A satellite receiver with a built-in compass stands on a short rod beside a drone's hood. This part holds the rod upright on the deck. Datum: the rod's axis at the deck's top face.

- Rod: aluminium, 5 mm, lower end 12 mm above the deck.
- Deck: 3 mm laminate, reachable from below. Its edge is 10 mm from the axis; on the opposite side a cable grommet begins 12 mm away.
- The compass must keep its bearing, so neither rod nor foot may turn, even if a screw loosens.
- Load: about 0.06 kg at 65 mm height, with 3 g in any direction, and rotor vibration.
- Rain and sun.
- 450 a year.

The load is small: 1.8 N at 65 mm is 0.12 N m. Keeping the bearing is the real task.

The foot is turned from 6061 bar. Its base is 15 mm across, which fits between deck edge and grommet, and it tapers to a 9 mm neck, 19 mm high. The rod drops 7 mm into a 5.1 mm bore, where about 2 mm of wall surrounds it. It is bonded there, and a 1.5 mm spring pin through neck and rod stops it turning if the bond fails.

One M4 screw from below holds the foot down. A single screw lets it turn, so two more 1.5 mm pins stand in the base, 4.8 mm off the axis in holes 5 mm deep, and enter the deck. One alone wouldn't keep the bearing: the screw has 0.25 mm of play all round in the deck's 4.5 mm hole, so once it is loose the foot could swing about that pin by 0.25 / 4.8, or 3 degrees each way, besides the pin's own play. The two are 8.3 mm apart, and their play of 0.05 mm all round in the deck's 1.6 mm holes leaves at most 0.1 / 8.3, or 0.7 degrees each way; a small compass is itself seldom true to a degree. They stand a third of a turn apart. Directly opposite, they would let the foot go on half a turn out, with the compass backwards. The deck's designer is asked for the second 1.6 mm hole, also 4.8 mm off the axis, a third of a turn anticlockwise from the first as seen from above. All the pin holes are drilled in one jig, so the rod's cross hole and the deck pins always have the same angle between them.

The part in build123d (millimetres):

```python
"""Mast foot."""

import math
from build123d import *

LEAD_IN = 0.4
ROLL_PIN_D = 1.5
ROLL_PIN_L = 8
PLATE_T = 3
MAST_D = 5
MAST_GRIP = 7
MAST_PLAY = 0.1
FOOT_D, FOOT_NECK, FOOT_H = 15, 9, 19
FOOT_PIN_R = 4.8
LOW = (Align.CENTER, Align.CENTER, Align.MIN)


def profile(corners, plane=Plane.XY):
    """A sketch through corners (x, y) or (x, y, radius)."""
    with BuildSketch(plane) as sketch:
        Polygon(*[corner[:2] for corner in corners], align=None)
        for x, y, *radius in corners:
            if any(radius):
                fillet(sketch.vertices().sort_by_distance((x, y, 0))[0], radius[0])
    return sketch.sketch


def seat(d, depth):
    """A flat-bottomed bore down from z = 0, with a lead-in."""
    with BuildPart() as hole:
        revolve(profile([(0, 0), (d / 2 + LEAD_IN, 0), (d / 2, -LEAD_IN), (d / 2, -depth), (0, -depth)], Plane.XZ))
    return hole.part


def on_side(x, y, z):
    """A place on a face that looks along y, away from the middle plane."""
    return Pos(x, y, z) * Rot(-math.copysign(90, y), 0, 0)


FOOT_SIDE = [(FOOT_D / 2, 0), (FOOT_D / 2, 3), (FOOT_NECK / 2, 8), (FOOT_NECK / 2, FOOT_H - 0.5), (FOOT_NECK / 2 - 0.5, FOOT_H)]
FOOT_PIN_DEPTH = ROLL_PIN_L - PLATE_T

with BuildPart() as foot:
    revolve(profile([(0, 0), *FOOT_SIDE, (0, FOOT_H)], Plane.XZ))
    Hole(4 / 2)
    with Locations((0, 0, FOOT_H)):
        add(seat(MAST_D + MAST_PLAY, MAST_GRIP), mode=Mode.SUBTRACT)
    with Locations(on_side(0, FOOT_D, FOOT_H - MAST_GRIP / 2)):
        Hole(ROLL_PIN_D / 2, 2 * FOOT_D)
    with PolarLocations(FOOT_PIN_R, 2, 0, 240):  # two deck pins, 120 degrees apart, so that the foot goes on one way only
        Cylinder(ROLL_PIN_D / 2, FOOT_PIN_DEPTH, align=LOW, mode=Mode.SUBTRACT)

result = foot.part
```
